Air for an aircraft engine's cylinder flows aft over a 30 mm wide shoulder on the engine's bulkhead, and would drop away before it reaches the cooling fins, which begin 72 mm behind the bulkhead and 16 mm above the shoulder. A guide is needed that carries the shoulder's level on towards the fins but stays at least 5 mm clear of them, because the engine moves on rubber mounts. It is held by two 2.9 mm tapping screws, 14 mm apart and 13 mm below the shoulder, in the bulkhead's rear face; air at 45 m/s may press on it with about 2 N, and there are two per aircraft, 80 a year.

Two flat faces at a right angle are enough: a foot for the screws and a shelf for the air. I cut a strip from 1 mm aluminium sheet and bend it once. 5052-H32 takes the 1.5 mm inside radius without cracking.

The shelf is 28 mm wide, just inside the width of the 30 mm shoulder, and reaches 62 mm aft. That leaves nearly 10 mm, fore and aft, to the fins. The foot is 20 mm deep, so there is metal all round the two 3.2 mm holes.

At the bend, 2 N acting 31 mm out gives 62 N·mm. The section modulus is 28 × 1² / 6 = 4.7 mm³, so the stress is about 13 MPa. Thinner sheet would carry the air load, but 1 mm is also stiff enough to handle.

The model, in CadQuery:

```python
"""Cooling baffle. Keeps the cooling air up at the fins"""

import cadquery as cq

BAFFLE_WIDTH = 28
BAFFLE_REACH = 62
BAFFLE_FOOT = 20
BAFFLE_THICK = 1
BAFFLE_BEND = 1.5
BAFFLE_HOLES = [(y, -13) for y in (-7, 7)]

baffle = (
    cq.Workplane("XZ")
    .polyline([
        (0, -BAFFLE_FOOT),
        (BAFFLE_THICK, -BAFFLE_FOOT),
        (BAFFLE_THICK, -BAFFLE_THICK),
        (BAFFLE_REACH, -BAFFLE_THICK),
        (BAFFLE_REACH, 0),
        (0, 0),
    ])
    .close()
    .extrude(BAFFLE_WIDTH / 2, both=True)
    .edges(cq.selectors.NearestToPointSelector((BAFFLE_THICK, 0, -BAFFLE_THICK)))
    .fillet(BAFFLE_BEND)
    .edges(cq.selectors.NearestToPointSelector((0, 0, 0)))
    .fillet(BAFFLE_BEND + BAFFLE_THICK)
)

holes = cq.Workplane("YZ").pushPoints(BAFFLE_HOLES).circle(3.2 / 2).extrude(BAFFLE_THICK)

result = baffle.cut(holes)
```
